At the tip of a robot's forearm a wrist swings on two tapered roller bearings. Please design the piece that seats them in the forearm.

The forearm is a hollow shell of moulded plastic. Measured from its centre plane, it has a round bore on each side, from 46 to 77 mm out; draft widens it from 110.3 mm at the outer end to 110.9 mm at the inner end. The bearings are 50 x 80 x 20 and must lie between 62 and 82 mm from the plane. The wrist's axles push their inner rings toward the middle to set the preload. The wrist's cheeks stand 86 mm from the plane on both sides and turn past your part.

One bearing can see 15 kN across its axis. The hall is at room temperature, and summer may add 25 degrees. We need 300 a year.

Both bearings must share one axis, so one sleeve carries both instead of two separate cups. It is turned from 6061-T6, which is light at the arm's tip and glues well.

The outside is 110 mm, which leaves 0.15 to 0.45 mm all round for adhesive in the shell's bores. The length is 164 mm: its ends are flush with the bearings and 4 mm short of each cheek.

Each end has a seat 20 mm deep. Between the seats the bore narrows to 72 mm, and this 4 mm shoulder takes the preload that pushes the outer rings inward. The outer ring of a bearing this size is only 15.5 mm wide, so the worst load presses 15,000 / (80 × 15.5) = 12.1 MPa on a seat, which is low for this alloy.

The seats are 0.07 mm under the rings. Aluminium grows more than steel, and 25 degrees cost about 0.02 mm of that, so the rings stay tight. Chamfers of 1 mm lead them in.

CAD program (CadQuery, mm):

```python
"""Tip sleeve. One end is on z = 0; the forearm's centre plane lies at z = 82."""

import cadquery as cq

LEAD = 1
TIGHT = 0.07

SLEEVE_D = 110
SLEEVE_HALF = 82
WRIST_BEARING = (50, 80, 20)

result = (
    cq.Workplane("XY")
    .circle(SLEEVE_D / 2)
    .circle(72 / 2)
    .extrude(2 * SLEEVE_HALF)
    .faces(">Z")
    .workplane()
    .hole(WRIST_BEARING[1] - TIGHT, 20)
    .faces("<Z")
    .workplane()
    .hole(WRIST_BEARING[1] - TIGHT, 20)
    .edges(cq.selectors.RadiusNthSelector(0))
    .chamfer(LEAD)
    .faces("<Z or >Z")
    .edges()
    .chamfer(LEAD)
)
```
